- Carries a servomotor's torque into the reducer at a robot's shoulder.
- Datum: the motor's flange face; distances run along the shaft.
- Motor shaft: 32 mm across, ending at 45 mm, with a key 10 mm wide that stands 3 mm proud, and an M10 thread 26 mm deep in its end.
- It drives three gears at once, evenly spaced, 84 mm from the shaft's axis: module 1.5, 92 teeth, 20°, teeth from 160 to 174 mm.
- From 50 mm on, everything must pass through a 58 mm bore.
- Torque: 24 N m lasting, 70 N m peak, both ways. Up to 4,600 rpm, in oil.
- It must come off the motor again for service.
- Yearly need: 400.

The centre distance leaves 2 × 84 / 1.5 − 92 = 20 teeth, a gear only 33 mm across the tips and far from the motor. So the part is a hub, a long stem and a small gear in one piece.

At 70 N m the teeth carry 4.7 kN, shared by three gears. Small teeth at this speed need a hard skin, hence 16MnCr5: turned, hobbed, case-hardened, then ground in the bore. The teeth are 17 mm wide and overlap the gears' 14 mm at both ends.

The stem is 25 mm thick, below the 26.25 mm root, so the hob runs out freely. With its 11 mm bore it sees 24 MPa in torsion. Through that bore one M10 screw, entered at the far end, draws the part onto the shaft and releases it for service. The 50 mm hub passes the 58 mm bore. Its keyway ends in a relief groove, where the slotting tool runs out.

The part in CadQuery (millimetres):

```python
"""A2 pinion."""

import math
import cadquery as cq

CLEARANCE = {3: 3.4, 4: 4.5, 5: 5.5, 6: 6.6, 8: 9, 10: 11, 12: 13.5, 16: 17.5, 20: 22, 24: 28}
LEAD_IN = 0.8

shaft, shaft_l, key, centre_screw = 32, 45, 10, 10
module, teeth, face = 1.5, 20, 17
reach = 176  # from the motor's flange to the far end of the teeth


def turned(outline):
    """Revolves (radius, height) points about the z axis."""
    return cq.Workplane("XZ").polyline(outline).close().revolve(360, (0, 0, 0), (0, 1, 0))


BACKLASH = 0.11  # of the module, off each tooth


def spur(module, teeth, z0, z1):
    """Involute teeth of 20 degrees, the first on +x."""
    pitch = module * teeth / 2
    base, tip, root = pitch * math.cos(math.radians(20)), pitch + module, pitch - 1.25 * module
    low = max(base, root)

    def roll(r):
        a = math.acos(min(base / r, 1))
        return math.tan(a) - a

    def at(r, k, way):
        turn = 2 * math.pi * k / teeth + way * ((math.pi / 2 - BACKLASH) / teeth + roll(pitch) - roll(r))
        return r * math.cos(turn), r * math.sin(turn)

    outline = cq.Workplane("XY", origin=(0, 0, z0)).moveTo(*at(root, 0, -1))
    for k in range(teeth):
        if k:
            outline = outline.lineTo(*at(root, k, -1))
        outline = (
            outline.lineTo(*at(low, k, -1))
            .threePointArc(at(pitch, k, -1), at(tip, k, -1))
            .lineTo(*at(tip, k, 1))
            .threePointArc(at(pitch, k, 1), at(low, k, 1))
            .lineTo(*at(root, k, 1))
        )
    return outline.close().extrude(z1 - z0)


HUB_GAP, HUB_WALL, HUB_END = 6, 9, 8

# Hub and stem diameters
hub = shaft + 2 * HUB_WALL
stem = math.floor(module * (teeth - 2.5) - 0.5)
neck, end, hole = -shaft_l - HUB_END, -reach, CLEARANCE[centre_screw]

shank = turned([
    (0, -HUB_GAP), (hub / 2 - 1, -HUB_GAP), (hub / 2, -HUB_GAP - 1), (hub / 2, neck),
    (stem / 2, neck - 3), (stem / 2, end + face), (0, end + face),
])
bore = turned([
    (0, 0), (shaft / 2 + LEAD_IN, 0), (shaft / 2 + LEAD_IN, -HUB_GAP), (shaft / 2, -HUB_GAP - LEAD_IN),
    (shaft / 2, -shaft_l), (hole / 2, -shaft_l), (hole / 2, end), (0, end),
])

# Width, reach from the axis, and inner end of the keyway
wide, key_reach, inner = key + 0.04, shaft / 2 + 3.3, 2 - shaft_l
keyway = cq.Workplane("XY", origin=(0, 0, inner)).box(key_reach, wide, -inner, centered=(False, True, False))

# The groove near the bore's floor into which the slotting tool runs out
keyway_relief = cq.Workplane("XY", origin=(0, 0, inner - 1)).circle(key_reach + 1).extrude(4)

result = (
    spur(module, teeth, end, end + face)
    .union(shank)
    .cut(bore)
    .cut(keyway)
    .cut(keyway_relief)
)
```
